This cover closes the inboard side of a hub motor and turns with the wheel. It also carries one wheel bearing. Distances run inboard from the tyre's middle plane.

- Drum: end face at 26 mm, bore 134 mm, six M4 threads on a 143 mm circle.
- The tyre's flank is flush with the drum's end between 140 and 158 mm diameter and needs holding there.
- Bearing 20 x 42 x 12, from 15 to 27 mm; shaft seal 25 x 42 x 7, from 27 to 34 mm.
- Inside, the windings reach 19.5 mm between radii 43 and 57. The magnet ring, beyond radius 60, reaches 14 mm. A sensor board between radii 28 and 43 reaches 16 mm, and the leads nearer the axle reach 10 mm.
- The fixed arm begins at 37 mm.

The bearing takes up to 950 N radially. The joint must keep out a water jet (IP66), from -30 to +55 °C. 4,000 a year.

At 4,000 a year a dished disc with a hub and a rim suits die casting in A380. Only the spigot, the flange's mating face and the bearing's seat are turned, and the six 4.5 mm screw holes are drilled. The rest is powder-coated as cast.

The web is 4 mm thick and lies 25 mm from the middle plane, 5.5 mm clear of the windings. The hub runs from 12 to 34 mm, so one bore holds bearing and seal. The seat is 0.033 mm smaller than the bearing, which keeps the ring tight as the aluminium warms.

The spigot fits the drum's 134 mm bore with 0.02 mm a side and centres the bearing. A groove with a 130.8 mm root holds a 2 mm O-ring, squeezed to 1.6 mm, against the water jet.

The flange is 3 mm thick and 158 mm across, so it also holds the tyre's flank. Inboard, the part ends 3 mm short of the arm.

CAD program (build123d, mm):

```python
"""Motor cover. z = 0 is the tyre's middle plane, and inboard is -z."""

import math
from functools import cache
from build123d import *

PIVOT_BEARING, INNER_BEARING, OUTER_BEARING = (25, 52, 15, 33.6), (20, 42, 12, 27), (17, 40, 12, 24.4)  # 6205, 6004, 6203, all 2RS C3
RING_PRESS = 0.033  # keeps the outer rings tight in aluminium to 80 C at the kingpins and 95 C in the hubs
RIM_R = 79
RIM_HALF = 26
DRUM_BORE = 67
COVER_PCD = 143
RIBS = 6
INNER_BEARING_Z = -27
Z = Vector(0, 0, 1)
CUT = Mode.SUBTRACT


def polar(radius, degrees):
    return radius * math.cos(math.radians(degrees)), radius * math.sin(math.radians(degrees))


def ring_of(pcd, count, first=45):
    return [polar(pcd / 2, first + k * 360 / count) for k in range(count)]


def sketch(axis, at, corners):
    """A face square to axis, through corners (a, b) or (a, b, radius); a and b are the other two of x, y, z."""
    plane = {"x": Plane.YZ, "y": Plane.ZX, "z": Plane.XY}[axis].offset(at)
    flat = [((c[1], c[0]) if axis == "y" else c[:2], c[2] if len(c) > 2 else 0) for c in corners]
    if sum(p[0] * q[1] - p[1] * q[0] for (p, _), (q, _) in zip(flat, flat[1:] + flat[:1])) < 0:
        flat.reverse()
    with BuildSketch(plane) as face:
        Polygon(*[p for p, _ in flat], align=None)
        for radius in sorted({r for _, r in flat if r}):
            fillet([v for v in face.vertices() if any(r == radius and math.dist(p, (v.X, v.Y)) < 1e-6 for p, r in flat)], radius)
    return face.sketch


def turn(profile, mode=Mode.ADD):
    """Revolves corners (radius, z) about the z axis."""
    revolve(sketch("y", 0, profile), Axis.Z, mode=mode)


def pins(points, way, d, length, end_d=None, mode=Mode.ADD):
    """A round boss from each point along way; with end_d it is drafted."""
    planes = [Plane(p, z_dir=way) for p in points]
    add([Solid.make_cone(d / 2, end_d / 2, length, p) if end_d else Solid.make_cylinder(d / 2, length, p) for p in planes], mode=mode)


def holes(points, way, d, depth, end_d=None):
    pins(points, way, d, depth, end_d, CUT)


def on(axis, at, pairs):
    """Pairs of the other two coordinates, as points on the plane axis = at."""
    return [{"x": (at, a, b), "y": (a, at, b), "z": (a, b, at)}[axis] for a, b in pairs]


RIB_SPOTS = ring_of(COVER_PCD, RIBS, 30)
PIVOT_SEAT, INNER_SEAT, OUTER_SEAT = ((bearing[1] - RING_PRESS) / 2 for bearing in (PIVOT_BEARING, INNER_BEARING, OUTER_BEARING))  # radii, R7
O_RING = (130.8, 2, -21.7)  # groove's root, cord, middle


def motor_cover_profile(stock=0):
    seat, shoulder, spigot = INNER_SEAT, INNER_BEARING_Z + INNER_BEARING[2], DRUM_BORE - 0.02
    inside = [(62.5, -18.5), (62, -25, 1), (25.5, -25, 1), (24.8, -12), (18.7, -12)]
    outside = [(24.8, -34), (25.5, -29, 1), (RIM_R - 0.3, -29), (RIM_R, -RIM_HALF + stock)]
    if stock:
        return inside + [(18.4, shoulder - stock), (seat - stock - 0.8, shoulder - stock), (seat - stock, -34)] + outside + [(spigot + stock + 0.4, stock - RIM_HALF), (spigot + stock, -18.5)]
    root, _, z = O_RING
    groove = [(spigot, z - 1.325), (root / 2, z - 1.325), (root / 2, z + 1.325), (spigot, z + 1.325)]
    return inside + [(18.4, shoulder), (seat, shoulder), (seat, -33.3), (seat + 0.4, -34)] + outside + [(spigot, -RIM_HALF)] + groove + [(spigot, -19.2), (spigot - 0.5, -18.5)]


@cache
def make_motor_cover(stock=0):
    with BuildPart() as cover:
        turn(motor_cover_profile(stock))
        if not stock:
            holes(on("z", -30, RIB_SPOTS), Z, 4.5, 5)
    return cover.part


result = make_motor_cover()
```
